A robot's head is turned by a small gear motor through one pair of gears. The pinion is also the driven piece of a slip clutch, so a hand can turn the head against the motor.

Datum: the face of the clutch hub's flange, on the pinion's axis.
- Wheel: acetal, 90 teeth, module 1, 20°, 8 mm wide, from 1.6 to 9.6 mm above the datum; centres 60.15 mm apart.
- Ratio 3:1.
- Hub seat: 9.96 mm, steel.
- One dry lining on each side, 20 mm outside, 10.2 mm bore, 1.5 mm thick, pressed with 213 N. The linings are bonded to the pinion.
- The clutch slips at 1 N m.
- No grease may reach the linings.
- 150 a year.

A ratio of 3:1 against 90 teeth asks for 30, and that fits the centre distance with 0.15 mm to spare. The teeth are thinned by 0.1 mm for backlash.

The gears must run dry because of the linings beside them. Brass does so against acetal, and its bore can also slide on the steel seat when the clutch slips. The blank is turned, reamed to 10 mm and hobbed.

At 1 N m the teeth carry 1 / 0.015 = 67 N, which stresses their roots at only some 25 MPa. Strength therefore doesn't set the width; the mesh does. At 9 mm the pinion starts just below the wheel and ends 0.9 mm above it, so the wheel's full width always bears.

The root circle is 27.5 mm, well outside the 20 mm linings, so these lie on plain flat faces and need no hub or collar.

The model, in CadQuery:

```python
"""Yaw pinion. z = 0 is its lower face, which lies 1.5 mm above the face of the hub's flange."""

import math
import cadquery as cq

SIDES = (-1, 1)  # the two flanks of a tooth
CLUTCH_SEAT = 10
CLUTCH_DRIVEN = 9
MODULE = 1
BACKLASH = 0.1
PINION_TEETH = 30


def polar(radius, degrees):
    return radius * math.cos(math.radians(degrees)), radius * math.sin(math.radians(degrees))


def gear_face(teeth, shift=0):
    """Involute teeth of 20 degrees, the first on +x; shift moves their profile outward."""
    pitch, pressure = MODULE * teeth / 2, math.radians(20)
    base, root, tip = pitch * math.cos(pressure), pitch + shift - 1.25 * MODULE, pitch + shift + MODULE

    def half_angle(radius):
        angle = math.acos(min(base / radius, 1))
        return math.degrees((math.pi * MODULE / 2 + 2 * shift * math.tan(pressure) - BACKLASH) / (2 * pitch) + math.tan(pressure) - pressure - math.tan(angle) + angle)

    step = 360 / teeth
    outline = cq.Workplane("XY").moveTo(*polar(root, -half_angle(root)))
    for k in range(teeth):
        rising, falling = [[polar(r, k * step + way * half_angle(r)) for r in (root, pitch + shift, tip)] for way in SIDES]
        if k > 0:
            outline = outline.lineTo(*rising[0])
        outline = (
            outline.threePointArc(rising[1], rising[2])
            .lineTo(*falling[2])
            .threePointArc(falling[1], falling[0])
        )
    return outline.close()


result = (
    gear_face(PINION_TEETH)
    .moveTo(0, 0)
    .circle(CLUTCH_SEAT / 2)
    .extrude(CLUTCH_DRIVEN)
)
```
